In a desktop solar tracker the motor that turns the head hangs from this plate, shaft up. Origin: the shaft's axis, on the plate's top face; mm.
- Motor: body 22.8 × 12.4, centred at (5.3, 0), reaching 18.5 below the face. Two ears, 2.5 thick, rest on the face; M2 × 5 screws pass through them at (−8.6, 0) and (19.2, 0).
- Its lead, three wires 3.3 wide in all, leaves the body's end at x = −6.1, 13 below the face. It can't be unplugged from the motor, which goes in from above.
- Support: M3 standoffs, 5.5 across flats, under (−16.5, ±6.5) and (5.5, ±15), screwed from above.
- A yoke turns 15 above the face.
- Stall torque 0.18 N m.
- Dry rooms, hand assembly, 1,000 a year.

Getting the lead through is the awkward part. A notch for it on the motor's centre line would break into the ear screw's hole at x = −8.6. I widen the 23.3 × 12.9 mm motor window by 4.5 mm to one side and put a 5 × 1.5 mm notch there. The motor is lowered off centre with its lead in the notch, then slid across and dropped on to its ears.

The plate is 2 mm aluminium, laser cut. That gives the M2 ear screws five turns of thread, so no nuts are needed underneath. At stall each screw carries 0.18 / 0.0278 = 6.5 N. The two threads are drilled and tapped after cutting; the standoff holes are 3.4 mm clear. The outline widens to 41 mm at the outer standoffs and narrows to 22 mm at the inner pair. The web between the window and the nearest standoff hole is 2.3 mm.

The model, in CadQuery:

```python
"""Upper plate. Its underside is on z = 0, so the brief's datum, the top face, is at z = 2."""

import cadquery as cq

SHEET = 2
M2 = 2
M3_LOOSE = 3.4
SERVO_L = 22.8
SERVO_W = 12.4
SERVO_MID = -5.3
EAR_PITCH = 27.8
SERVO_WINDOW = (SERVO_L + 0.5, SERVO_W + 0.5)
EAR_HOLES = [(SERVO_MID + s * EAR_PITCH / 2, 0) for s in (-1, 1)]
UPPER_EDGE = [(-22, 11), (-11.5, 11), (-1.5, 20.5), (10.5, 20.5), (12.5, 19), (28, 17)]
UPPER_R = 3
LEAD_NOTCH, SERVO_SHIFT = (1.5, 5), 4.5  # the servo goes in off centre, its lead through a notch beside the screw hole
STANDOFFS = [(x, s * y) for x, y in ((-16.5, 6.5), (5.5, 15)) for s in (-1, 1)]
SPARE_HOLE = (17, -11.5)


def mirrored(half, sx, sy):
    return half + [(sx * x, sy * y) for x, y in reversed(half)]


plate = (
    cq.Workplane("XY")
    .polyline(mirrored(UPPER_EDGE, 1, -1))
    .close()
    .extrude(SHEET)
    .edges("|Z and (<X or >X)")
    .fillet(UPPER_R)
)

result = (
    plate.faces(">Z")
    .workplane(origin=(0, 0, 0))
    # standard micro servo window, lengthened by the shift
    .pushPoints([(-SERVO_MID, SERVO_SHIFT / 2)])
    .rect(SERVO_WINDOW[0], SERVO_WINDOW[1] + SERVO_SHIFT)
    .cutThruAll()
    # lead notch, centred on the window's edge
    .pushPoints([(-SERVO_MID - SERVO_WINDOW[0] / 2, SERVO_SHIFT)])
    .rect(2 * LEAD_NOTCH[0], LEAD_NOTCH[1])
    .cutThruAll()
    .pushPoints(STANDOFFS + [SPARE_HOLE])
    .hole(M3_LOOSE)
    .pushPoints([(-x, y) for x, y in EAR_HOLES])
    .hole(M2)
)
```
